Three planet gears of a first gear stage need a carrier that gathers their torque, 35 Nm at peak and up to 1,200 rpm, and hands it to the next stage's sun gear; 3,000 are made a year. From the carrier's front face, the sun's rear end fills the first 6 mm on the axis, with 24 teeth of module 0.6 ground to 15.3 mm over the tips; the planets, 22.8 mm across and 10.3 mm wide, turn on 10 mm pins 18 mm off the axis, in the space from 6.5 to 17 mm, between washers 16 mm across and 0.5 mm thick. The first stage's own sun, 15.6 mm across, drives them from the middle and stands from 6.5 to 18.5 mm. An 18 mm hub reaches in from behind to 18.5 mm, a ring gear of 56.4 mm bore surrounds everything, the stage in front ends at -1 mm, and a thrust plate stands at 20.7 mm.

With 35.2 / (3 x 0.018) = 650 N on each pin and little length to spare, I hold the pins at both ends in a one-piece cage. A 6 mm disc and a 3 mm cheek are joined by three posts.

The cage is turned from quenched and tempered 42CrMo4 to 55 mm, which leaves 0.7 mm to the ring's teeth. Pockets 28 mm wide are milled from the rim. Their 11.5 mm height takes planet and two washers with 0.2 mm of play. The pin holes are reamed 9.97 mm for a press fit, and each has a 1 mm floor and a vent.

A spline broached through the disc grips the sun's own teeth. It is 0.03 mm tight over the tips and 0.01 mm on the tooth thickness, so the joint adds no backlash and needs no key. The cheek's 19 mm bore clears the turning hub by 0.5 mm all round.

The model, in CadQuery:

```python
"""Input carrier."""

import math
import cadquery as cq

LEAD = 0.5  # lead-in chamfer
EDGE = 0.3  # broken edge
PRESS = 0.03  # interference between two made pieces
SEAT = 0.01  # interference of the spline on the sun's tooth thickness
GEAR_BEARING = (25, 47, 12)  # 6005: bore, outside, width
MODULE, PRESSURE_ANGLE, BACKLASH = 0.6, 20, 0.02  # off each gear: about 13 arcmin at the output
SUN_TEETH, PLANET_TEETH, PLANETS = 24, 36, 3
ORBIT = MODULE * (SUN_TEETH + PLANET_TEETH) / 2
OUTPUT_FACE = 16
INPUT_FACE = 10.5
OUTPUT_NEEDLES = (10, 13, 15.8)  # a full complement, which runs in the planet's own bore
PIN_D = OUTPUT_NEEDLES[0]
PIN_PRESS = 0.03
PIN_FLOOR = 1
PIN_VENT_D = 5
WASHER = (10.2, 16, 0.5)  # bore, outside, thickness
CARRIER_D, CHEEK_BORE, STAGE_GAP = 55, 19, 1
OUTPUT_DISC, OUTPUT_CHEEK, INPUT_DISC, INPUT_CHEEK = 6.5, 4, 6, 3
POCKET_W, POCKET_R, POCKET_FLOOR = 28, 4.2, 4.5  # a planet's pocket, whose milled height sets its end play
SPLINE_BORE, SPLINE_D = 13.6, 15.3  # the output sun's tips are ground to fit
FLANGE_WEB = 2
X_INNER_BEARING = GEAR_BEARING[2] + FLANGE_WEB
X_ABUT = X_INNER_BEARING + GEAR_BEARING[2]
X_OUTPUT_DISC = X_ABUT + STAGE_GAP
X_OUTPUT_MESH = X_OUTPUT_DISC + OUTPUT_DISC + WASHER[2]
X_OUTPUT_CHEEK = X_OUTPUT_MESH + OUTPUT_FACE + WASHER[2]
X_INPUT_DISC = X_OUTPUT_CHEEK + OUTPUT_CHEEK + STAGE_GAP
X_INPUT_MESH = X_INPUT_DISC + INPUT_DISC + WASHER[2]
X_INPUT_CHEEK = X_INPUT_MESH + INPUT_FACE + WASHER[2]


def polar(r, angle):
    return (r * math.cos(math.radians(angle)), r * math.sin(math.radians(angle)))


def circle_of(d, count):
    return [polar(d / 2, 360 * k / count) for k in range(count)]


PIN_HOLES = circle_of(2 * ORBIT, PLANETS)


def chamfered(outline):
    """A turned outline as plain (diameter, z) points, with its chamfers worked in."""
    points = []
    for k, (d, z, *size) in enumerate(outline):
        if not size:
            points.append((d, z))
            continue
        for other in (outline[k - 1], outline[(k + 1) % len(outline)]):
            share = size[0] / math.hypot((other[0] - d) / 2, other[1] - z)
            points.append((d + (other[0] - d) * share, z + (other[1] - z) * share))
    return points


def turned(outline):
    section = [(d / 2, z) for d, z in chamfered(outline)]
    return cq.Workplane("XZ").polyline(section).close().revolve(360, (0, 0, 0), (0, 1, 0))


def flanks(teeth, radii, thinner):
    """For each involute tooth, the points of its rising and its falling flank at these radii."""
    alpha = math.radians(PRESSURE_ANGLE)
    base = MODULE * teeth / 2 * math.cos(alpha)

    def half(r):
        roll = math.acos(min(base / r, 1))
        return math.degrees((math.pi / 2 - thinner / MODULE) / teeth + math.tan(alpha) - alpha - math.tan(roll) + roll)

    middles = [360 * k / teeth for k in range(teeth)]
    return [([polar(r, a - half(r)) for r in radii], [polar(r, a + half(r)) for r in reversed(radii)]) for a in middles]


def broach_outline(teeth, minor, major, wider):
    radii = (minor / 2 - 0.02, MODULE * teeth / 2, major / 2)
    return [point for tooth in flanks(teeth, radii, -wider) for flank in tooth for point in flank]


def planet_pocket(z, face):
    """A pocket, milled in from a carrier's rim behind its disc, which ends at z."""
    height = face + 2 * WASHER[2]
    return (
        cq.Workplane("YZ", origin=(POCKET_FLOOR, 0, z + height / 2))
        .rect(POCKET_W, height)
        .extrude(CARRIER_D / 2)
        .edges("|X")
        .fillet(POCKET_R)
    )


PIN_HOLE_D, PIN_DRILL_D = PIN_D - PIN_PRESS, PIN_D - 0.2


def pin_hole(length):
    """From z = 0 down: reamed in line through cheek and disc, with a floor and a vent."""
    return turned([
        (0, 0), (PIN_HOLE_D + 2 * EDGE, 0), (PIN_HOLE_D, -EDGE), (PIN_HOLE_D, LEAD - length), (PIN_DRILL_D, LEAD - length), (PIN_DRILL_D, -length),
        (PIN_VENT_D, -length), (PIN_VENT_D, -length - PIN_FLOOR), (0, -length - PIN_FLOOR)])


INPUT_CARRIER_L = X_INPUT_CHEEK + INPUT_CHEEK - X_INPUT_DISC
INPUT_PIN_L = INPUT_CARRIER_L - PIN_FLOOR
INPUT_CARRIER = [(SPLINE_BORE, 0), (CARRIER_D, 0, LEAD), (CARRIER_D, INPUT_CARRIER_L, LEAD), (CHEEK_BORE, INPUT_CARRIER_L, LEAD), (CHEEK_BORE, INPUT_DISC), (SPLINE_BORE, INPUT_DISC)]
SPLINE_BROACH = broach_outline(SUN_TEETH, SPLINE_BORE, SPLINE_D - PRESS, -BACKLASH - SEAT)

carrier = turned(INPUT_CARRIER)

pocket = planet_pocket(INPUT_DISC, INPUT_FACE)
for k in range(PLANETS):
    carrier = carrier.cut(pocket.rotate((0, 0, 0), (0, 0, 1), 360 * k / PLANETS))

hole = pin_hole(INPUT_PIN_L)
for x, y in PIN_HOLES:
    carrier = carrier.cut(hole.translate((x, y, INPUT_CARRIER_L)))

spline = cq.Workplane("XY").polyline(SPLINE_BROACH).close().extrude(INPUT_DISC)
result = carrier.cut(spline)
```
